- Turns with a truck's steered drive unit. It shows switches where the wheel points, and meets the end stops if steering runs away.
- Datum: steering axis; 0° is the flag's direction with the wheel straight.
- Fixing points: two M10 at 92 mm radius, at -15° and +75°, on 20 mm sleeves.
- The motor's body, 156 mm in diameter, fills the middle. The flag must go on with the motor in place.
- Inductive switches, 4 mm range: centred at 145 mm radius, at 0° and ±99°, 2 mm under the flag. The outer two should trip near 94°.
- Stops: posts 20 mm in diameter at 172 mm radius and ±105.4°, to be met at 98°.
- Load: the steering's peak of 600 N m against a stop.
- 200 a year.

Inductive switches see steel best, and the outline is flat, so this is laser-cut S235, 8 mm thick and zinc-plated.

The pointer is 24 mm wide where it works. At the switches' radius its edge leads its middle by 4.8°, so the outer ones trip at about 94°. Against the posts the same width gives contact at 98°.

At a stop, 600 N m at 172 mm is 3.5 kN. The weakest place is where the pointer stops tapering, at 140 mm radius: 3.5 kN x 31 mm on 24 x 8 mm gives about 140 MPa, under the steel's yield. Further in it widens toward 48 mm, because the moment grows.

The pointer springs from a band between 79 and 116 mm radius, which takes both screws and clears the motor by 1 mm. The band spans only 110°, so the flag slides in from the side.

The model, in FreeCAD:

```python
"""Steering flag. Turns with the motor, over the home and limit switches and, beyond them, against the hard stops.

Drawn about the steering axis with its pointer, the brief's 0°, at -45°.
"""

import math
import FreeCAD as App
import Part
from FreeCAD import Vector

Z = Vector(0, 0, 1)
CLEAR = {3: 3.4, 4: 4.5, 5: 5.5, 6: 6.6, 8: 9, 10: 11, 12: 13.5, 16: 17.5, 20: 22}
SLEW_PCI = 184
FLAG_ANGLES = (-60, 30)
FLAG_AIM = -45
FLAG_T = 8
FLAG_W = 24
FLAG_R = 172
FLAG_SWITCH_R = 145
MOTOR_D = 156


def sin(angle):
    return math.sin(math.radians(angle))


def cos(angle):
    return math.cos(math.radians(angle))


def polar(r, angle):
    return Vector(r * cos(angle), r * sin(angle), 0)


FLAG_SCREWS = [polar(SLEW_PCI / 2, a) for a in FLAG_ANGLES]

first, last = FLAG_ANGLES[0] - 10, FLAG_ANGLES[1] + 10
middle = (first + last) / 2

# Ring sector around the motor
r_out = SLEW_PCI / 2 + 24
r_in = MOTOR_D / 2 + 1
sector = Part.Wire([
    Part.Arc(polar(r_out, first), polar(r_out, middle), polar(r_out, last)).toShape(),
    Part.LineSegment(polar(r_out, last), polar(r_in, last)).toShape(),
    Part.Arc(polar(r_in, last), polar(r_in, middle), polar(r_in, first)).toShape(),
    Part.LineSegment(polar(r_in, first), polar(r_out, first)).toShape(),
])
ring = Part.Face(sector).extrude(Z * FLAG_T)

# Pointer, drawn along x with its outer corners rounded, then turned to its aim
points = [
    (90, -FLAG_W),
    (FLAG_SWITCH_R - 5, -FLAG_W / 2),
    (FLAG_R + 8, -FLAG_W / 2),
    (FLAG_R + 8, FLAG_W / 2),
    (FLAG_SWITCH_R - 5, FLAG_W / 2),
    (90, FLAG_W),
]
outline = Part.makePolygon([Vector(x, y, 0) for x, y in [*points, points[0]]])
pointer = Part.Face(outline).extrude(Z * FLAG_T)
corners = [e for e in pointer.Edges if e.BoundBox.XMin > FLAG_R + 7 and e.BoundBox.ZLength > FLAG_T / 2]
pointer = pointer.makeFillet(4, corners).rotated(Vector(0, 0, 0), Z, FLAG_AIM)

flag = ring.fuse(pointer).removeSplitter()
for p in FLAG_SCREWS:
    flag = flag.cut(Part.makeCylinder(CLEAR[10] / 2, FLAG_T + 2, p - Z, Z))

result = flag
Part.show(result)
```
